We need the lining for a DN100 butterfly valve. It seals the disc at 16 bar from either side, keeps water off the iron body and seals both pipe flanges without gaskets.

All positions are from the bore's centre. The body's seat is 110 mm across. It has grooves 114 mm across, from 11 to 16 mm each side of the mid-plane, and face recesses 134 mm across from 20 mm outward. The pipe flanges close to 26 mm each side.

The disc has a spherical rim 101 mm across. Its flat hub ends, each within a 28 mm circle, stand 48.5 mm above and below the centre. Stems of 17.9 mm (top) and 13.9 mm (bottom) pass through the lining.

The water is at 0 to 90 °C, and the valve makes 8,000 open-and-shut cycles. The lining is folded to go in. Plan for 5,000 a year.

One moulding has to make three seals: at the disc's rim, round the stems and at the pipe flanges. EPDM stands hot water and folds far enough to go into the body. It is compression moulded, with the parting line kept off the band where the disc seals.

The bore is 100 mm, so the 101 mm disc squeezes the rubber by 1 mm on the diameter. That leaves 5 mm of rubber in front of the body's seat. Two ribs, 2 mm high, fill the body's grooves and stop the turning disc from dragging the lining sideways.

Round each stem hole is a flat land, 31 mm across and 47.6 mm from the centre. The hub ends press 0.9 mm into it. The holes are 17.1 and 13.1 mm, about 0.8 mm smaller than the stems, so they grip them.

The lining wraps over both faces of the body, 6 mm thick. Each face carries a 1.4 mm bead that the pipe flange flattens, which replaces a gasket.

CAD program (OpenSCAD, mm):

```openscad
// Liner.

$fn = 192;

WIDTH = 52;
RING_R = 73.5;
BORE_R = 50;
RECESS_R = 67;
// the liner's seat and its two ribs
LAND_R = 55;
RECESS_Y = 20;
RIB_R = 57;
RIB_Y = [11, 16];
STEM_D = 18;
PIVOT_D = 14;
HUB_Z = 48.5;
HUB_R = 13.5;
SQUEEZE = 0.9;

face = WIDTH / 2;

// bead that the pipe flange squeezes
BEAD_H = 1.4;
BEAD_W = RECESS_R - 55;
bead_r = (pow(BEAD_W / 2, 2) + pow(BEAD_H, 2)) / (2 * BEAD_H);
bead_a = asin(BEAD_W / 2 / bead_r);
bead = [for (i = [-12:12]) let (a = bead_a * i / 12)
    [55 + BEAD_W / 2 + bead_r * sin(a), face + BEAD_H - bead_r * (1 - cos(a))]];

half = concat(
    [[BORE_R, face - 3], [BORE_R + 1.5, face], [53.5, face], [54.2, face - 0.7]],
    bead,
    [[RECESS_R, RECESS_Y], [LAND_R, RECESS_Y], [LAND_R, RIB_Y[1]],
     [RIB_R, RIB_Y[1]], [RIB_R, RIB_Y[0]], [LAND_R, RIB_Y[0]]]
);

// Round boss or hole, d across, between z0 and z1.
module rounds(d, z0, z1) {
    translate([0, 0, min(z0, z1)])
        cylinder(d = d, h = abs(z1 - z0));
}

module ring() {
    rotate([90, 0, 0])
        rotate_extrude()
            polygon(concat(half, [for (i = [len(half) - 1:-1:0]) [half[i][0], -half[i][1]]]));
}

difference() {
    union() {
        ring();
        // lands that press on the hubs
        for (side = [1, -1])
            rounds(2 * HUB_R + 4, side * (HUB_Z - SQUEEZE), side * (BORE_R + 1));
    }
    // holes that grip the stems
    rounds(STEM_D - SQUEEZE, 0, RING_R);
    rounds(PIVOT_D - SQUEEZE, 0, -RING_R);
}
```
